A camera tower 1.3 m tall stands on this part, which passes its load to four legs on the robot's base. From the tower's middle (x across, y rearward, in mm) four 20 mm square uprights with M5 threads in their ends stand at (±61, ±98). Legs 20 mm in diameter, threaded M6, stand below at (±42, −38) and (±42, 62). A wiring grommet for a 40 mm hole in 6 mm sheet sits at (0, 12), and a fairing hangs underneath on M3 screws at (±50, −8) and (±50, 32). The tower's skins leave 142 × 216 mm inside. Someone may push the tower with 37 N, 1,240 mm above this part. Fifty a year, indoors.

Uprights and legs don't line up, so the load has to cross sideways between them. A flat 6061 plate does that and is simply laser-cut, then drilled and countersunk in a jig. It is 141 × 215 mm, which leaves 0.5 mm to the skins all round.

The push gives 37 × 1,240 = 46 N m. Fore and aft, that loads the front pair of uprights with 46,000 / 196 = 235 N, 60 mm ahead of the front legs. Across the plate at those legs, 114 mm remain beside the countersinks: 235 × 60 / 684 mm³ = 21 MPa. The 6 mm that the grommet asks for is therefore strong enough.

Screws for the uprights come from below and those for the legs from above. The tower can so be set on its legs and bolted down from inside. Countersunk heads centre both.

The model, in OpenSCAD:

```openscad
// Foot plate. Its underside is z = 0; the tower's middle lies at x = 0, y = -190.

$fn = 96;
eps = 0.01;

CLEAR = [[2, 2.4], [3, 3.4], [4, 4.5], [5, 5.5], [6, 6.6]];
CSK = 2.24;  // head of an ISO 10642 screw, in diameters
PLATE = 6;
ROOM = 0.5;  // between pieces that are cut, bent or printed

// Each spot on the left (+x) and on the right.
function both(spots) = [for (spot = spots, side = [1, -1]) [side * spot[0], spot[1]]];

TOWER_LEGS = both([[42, -228], [42, -128]]);
NECK_Y = -178;
FRONT = -300;
BACK = -80;
TOWER_W = 146;
SKIN = 2;
SIDE = TOWER_W / 2;
BAR = 20;
POLE_X = SIDE - SKIN - BAR / 2;
POLE_FRONT = FRONT + SKIN + BAR / 2;
POLE_BACK = BACK - SKIN - BAR / 2;
POLES = both([[POLE_X, POLE_FRONT], [POLE_X, POLE_BACK]]);
TOWER_Y = (FRONT + BACK) / 2;
LOOM_HOLE = 40;
FAIRING_SCREWS = both([[50, NECK_Y - 20], [50, NECK_Y + 20]]);
CORNER = 2;

// A countersunk clearance hole that goes down from z = 0.
module sunk(size, depth = PLATE) {
    head = CSK * size / 2;
    hole = lookup(size, CLEAR) / 2;
    rotate_extrude()
        polygon([
            [0, eps], [head, eps], [head, 0], [hole, hole - head],
            [hole, -depth - eps], [0, -depth - eps]
        ]);
}

module foot_blank() {
    difference() {
        translate([0, TOWER_Y])
            offset(r = CORNER)
                square([
                    TOWER_W - 2 * (SKIN + ROOM + CORNER),
                    BACK - FRONT - 2 * (SKIN + ROOM + CORNER)
                ], center = true);
        translate([0, NECK_Y])
            circle(r = LOOM_HOLE / 2);
    }
}

module plate() {
    difference() {
        linear_extrude(height = PLATE)
            foot_blank();
        for (spot = POLES)
            translate([spot[0], spot[1], 0])
                rotate([180, 0, 0])
                    sunk(5);
        for (spot = TOWER_LEGS)
            translate([spot[0], spot[1], PLATE])
                sunk(6);
        for (spot = FAIRING_SCREWS)
            translate([spot[0], spot[1], -eps])
                cylinder(h = PLATE + 2 * eps, r = lookup(3, CLEAR) / 2);
    }
}

plate();
```
